A small steering servo is closed from below by this cover, which also shuts the opening for its lead. Datum: centre of the finished case's underside, z up, x towards the lead; mm.

- Middle case above: 27 × 12.1, R1.5, seam z 1.5; its room's mouth is 25.1 × 10.35 with the corners filled round the screws. Its end walls are recessed 0.1 over a width of 8.1.
- Four 1.4 screws, 24 × 9.1 apart; heads Ø2.7 × 1.16, seated at z 0.6.
- Circuit board: underside z 2.3; soldered to the pins of the motor, which is glued into the middle case. It must not sink, yet must not be pressed when the screws are tight; heights vary by ±0.21. Components hang under it near the screws.
- Lead seal: in a notch 5.4 wide, x 12.5 to 13.4, open downward. The cover must close it at z 5.5 and hold the rubber squeezed.
- Carpet dust, no water. 12,000 a year.

With ±0.21 mm of variation in the stack, a lip that touched the board could load its solder joints. I stop the lip at z 2.05, which leaves 0.25 mm, so the board can barely sink and the screws never squeeze it.

PA6-GF30 suits a thin clamped cover, and a straight-pull mould parting at the seam forms it. The floor is 0.8 mm. The lip is also 0.8 mm thick and enters the middle case with 0.05 mm a side, which locates the cover and breaks the path for dust.

The screw heads sit in open corners, with 0.9 mm of plastic over each seat. Inside, the roofs of those seats slope at 45° to stay clear of the components, and the lip is left off round the screws.

A tongue 0.9 mm thick rises to z 5.5 at the lead end. It fills the notch and presses the rubber as the cover goes on. Their drafts alone would leave a groove between tongue and lip, 0.55 mm deep and only 0.06 mm wide at its mouth, and the mould's steel would be a knife edge there that soon breaks. So a foot joins the two up to z 2.05, over the tongue's width.

The part in CadQuery (millimetres):

```python
"""Bottom cover."""

import math
import cadquery as cq

LENGTH, WIDTH, CORNER = 27, 12.1, 1.5
DRAFT = 0.5
COVER_SEAM, FLOOR_WALL, INNER_EDGE = 1.5, 0.8, 0.3
ROOM_LENGTH, ROOM_WIDTH = 25.1, 10.35  # motor room at its mouth
LIP_WALL = 0.8
LIP_PLAY = 0.05
END_PANEL_DEPTH = 0.1
CROWN_SLOPE = 6
LUG_GAP = 8.1
SCREW_PITCH_X, SCREW_PITCH_Y = 24, 9.1
SCREW_SEAT, SCREW_SEAT_R = 0.6, 1.6
SEAT_ROOF_R = 1.95  # top of the cone that covers each screw's seat inside the cover
SCREW_CLEAR = 1.5
POST_R = 1.6
RUN_PLAY = 0.05
WELL_Z = 18.4
UNDER_DECK = WELL_Z - FLOOR_WALL
MOTOR_LENGTH = 14.5
BOARD_THICK = 0.8
BOARD_TOP = UNDER_DECK - MOTOR_LENGTH
BOARD_Z = BOARD_TOP - BOARD_THICK
BOARD_PLAY = 0.25  # over the cover's lip: it takes up the motor's length, the board's thickness and the case's depth
LEAD_Z = 7
NOTCH_WIDTH, NOTCH_HEIGHT = 5.4, 3
NECK_LENGTH = 0.9
END_WALL_X = LENGTH / 2 - END_PANEL_DEPTH


def level(z, x=0):
    return cq.Workplane("XY", origin=(x, 0, z))


def screw_places(plane):
    return plane.rarray(SCREW_PITCH_X, SCREW_PITCH_Y, 2, 2)


def post_places(radius):
    """Middles of four rounded squares, each of which wraps a screw and runs out past its corner."""
    return level(0).rarray(SCREW_PITCH_X + 2 * radius, SCREW_PITCH_Y + 2 * radius, 2, 2)


def notched_block(length, width, post_r, start, end, draft=DRAFT, rounded=False):
    """A block between two heights, drafted from the first, whose corners give way to the screw posts. A room's far end is rounded."""
    height = abs(end - start)
    lean = height * math.tan(math.radians(draft))
    post = (
        cq.Workplane(cq.Plane((0, 0, end), (1, 0, 0), (0, 0, start - end)))
        .rect(4 * post_r + 2 * lean, 4 * post_r + 2 * lean)
        .extrude(height, taper=draft)
        .edges("not #Z")
        .fillet(post_r)
        .val()
    )
    block = (
        cq.Workplane(cq.Plane((0, 0, start), (1, 0, 0), (0, 0, end - start)))
        .rect(length, width)
        .extrude(height, taper=draft)
        .cut(post_places(post_r).eachpoint(lambda place: post.moved(place)))
    )
    if rounded:
        block = block.edges(">Z" if end > start else "<Z").fillet(INNER_EDGE)
    return block


lip = (ROOM_LENGTH - 2 * LIP_PLAY, ROOM_WIDTH - 2 * LIP_PLAY)
tray = [size - 2 * LIP_WALL for size in lip]
lip_top = BOARD_Z - BOARD_PLAY

cover = (
    level(SCREW_SEAT)
    .rect(LENGTH, WIDTH)
    .extrude(COVER_SEAM - SCREW_SEAT)
    .edges("|Z")
    .fillet(CORNER)
)
cover = cover.cut(
    level(SCREW_SEAT)
    .pushPoints([(END_WALL_X + LENGTH / 2, 0), (-END_WALL_X - LENGTH / 2, 0)])
    .rect(LENGTH, LUG_GAP)
    .extrude(COVER_SEAM - SCREW_SEAT)
)
# Sole, with corners left free for the screw heads
cover = cover.union(notched_block(2 * END_WALL_X, WIDTH, SCREW_SEAT_R, SCREW_SEAT, 0, CROWN_SLOPE))
# Lip that enters the middle case and keeps the board from sinking
cover = cover.union(notched_block(*lip, POST_R + LIP_PLAY, COVER_SEAM, lip_top, CROWN_SLOPE))
# Round the screw posts the lip is left off, and the roofs of the screws' seats slope away under the board's components
seat_roof = cq.Solid.makeCone(SEAT_ROOF_R + SCREW_SEAT, SEAT_ROOF_R, SCREW_SEAT)
room = notched_block(*tray, POST_R, lip_top, FLOOR_WALL, rounded=True).cut(
    screw_places(level(FLOOR_WALL)).eachpoint(lambda place: seat_roof.moved(place))
)
cover = cover.cut(room)
# Tongue that closes the notch and squeezes the grommet
cover = cover.union(
    level(COVER_SEAM, END_WALL_X - NECK_LENGTH / 2)
    .rect(NECK_LENGTH, NOTCH_WIDTH)
    .extrude(LEAD_Z - NOTCH_HEIGHT / 2 - COVER_SEAM, taper=DRAFT)
)
# Foot that joins the tongue to the lip: a groove between them would need a knife edge in the mould
cover = cover.union(
    level(COVER_SEAM, END_WALL_X - NECK_LENGTH)
    .rect(LIP_WALL, NOTCH_WIDTH)
    .extrude(lip_top - COVER_SEAM, taper=DRAFT)
)
cover = cover.cut(
    screw_places(level(COVER_SEAM)).circle((SCREW_CLEAR + RUN_PLAY) / 2).extrude(-COVER_SEAM)
)

result = cover
```
